A rod carries tiny apertures into a microscope's beam. This barrel guides its outer end, in air, holds the knob that drives it, and shifts sideways to centre the hole.

Datum: the housing's end face on the rod's axis, z outward, x crosswise.

- Housing: Ø78, recess Ø50 × 28 deep, three M3 on Ø64 at 105°, 225° and 345°. At z = −9 a fine screw pushes along x against a spring plunger of up to 110 N. The shift is ±0.6.
- Rod: Ø9.95. It pivots in the housing near z = −80 and ends at z = 30, moving 8.1 in and 0.9 out. A keyway in its underside needs a key at z = 14. Air draws it inward with 8 N.
- Knob: Ø9.95 shank with a keeper groove at z = 45.
- Friction ring: bore 27.56 × 6.2 deep, starting at z = 53, turning on a 24 × 2 O-ring.

Sixty a year, worked by finger.

The barrel must slide crosswise and do nothing else. Three shoulder screws with 4 mm shoulders hold its Ø78 flange. Their slots are 5.3 × 4.1, which allows the ±0.6 shift but almost no movement the other way. Under the heads the flange is 3.96 thick against 4 mm shoulders, so it slides with 0.04 mm of play and cannot be clamped.

A Ø48 spigot reaches 13 mm into the Ø50 recess, where fine screw and plunger press on it. The 1 mm gap all round exceeds the shift.

Shifting the barrel swings the rod about its pivot. The bore is therefore 10.5 up to z = 18 and only then narrows to 10.05, so that only a short length guides the rod. With the rod fully out, the full 0.6 shift leans it by 0.07 mm over the 12.9 mm that are guided. A bore of 10 would leave only 0.05 mm of play and bind from a shift of about 0.4; 10.05 gives 0.10 mm of play.

Two M4 threads from below take dog screws, one as the rod's key and one in the knob's groove. The nose is Ø27.5, with a groove for the O-ring that gives the ring its friction. Nearly everything is round, so I turn it from 6061 bar.

The model, in OpenSCAD:

```openscad
// Aperture barrel.

$fn = 180;
eps = 0.01;

head_l = 78;
head_d = 78;
barrel_end = 131;
key_z = 92;
keeper_z = 123;
barrel_nose_d = 27.5;
barrel_nose_l = 6;
barrel_spigot = 48;
barrel_float = 0.6;
shoulder_l = 4;

function polar(r, angle) = [r * cos(angle), r * sin(angle)];

// n places on a pitch circle.
function places(d, n, start = 90) = [for (k = [0 : n - 1]) polar(d / 2, start + 360 * k / n)];

head_screws = places(64, 3, 105);
aperture_marks = [for (angle = [60 : 20 : 120]) polar(23, angle)];

module pads(w, h, z0, z1, at, r) {
    for (p = at)
        translate([p[0], p[1], z0])
            linear_extrude(z1 - z0)
                offset(r = r)
                    square([w - 2 * r, h - 2 * r], center = true);
}

module drill(d, z0, z1, at = [[0, 0]]) {
    for (p = at)
        translate([p[0], p[1], z0])
            cylinder(d = d, h = z1 - z0);
}

// A shaft from height z, in steps of [diameter, up to height].
module stepped(z, steps, bore) {
    last = len(steps) - 1;
    rotate_extrude()
        polygon([
            [bore / 2, z],
            for (i = [0 : last])
                each [
                    [steps[i][0] / 2, i == 0 ? z : steps[i - 1][1]],
                    [steps[i][0] / 2, steps[i][1]]
                ],
            [bore / 2, steps[last][1]]
        ]);
}

// slides across under three shoulder screws, between a fine screw and a plunger
module aperture_barrel() {
    end = barrel_end - head_l;
    groove = end + barrel_nose_l / 2;
    difference() {
        stepped(-13, [
            [barrel_spigot, 0],
            [head_d, 6],
            [32, end],
            [barrel_nose_d, groove - 1.3],
            [24.2, groove + 1.3],
            [barrel_nose_d, end + barrel_nose_l]
        ], bore = 10.05);  // room for the rod to lean
        drill(10.5, -13 - eps, 18);
        pads(4.1 + 2 * barrel_float, 4.1, -eps, 6 + eps, head_screws, 2);
        drill(9.5, shoulder_l - 0.04, 6 + eps, head_screws);
        drill(2, 5.5, 6 + eps, aperture_marks);
        rotate([90, 0, 0])
            drill(4, 0, 16 + eps, [[0, key_z - head_l], [0, keeper_z - head_l]]);
    }
}

aperture_barrel();
```
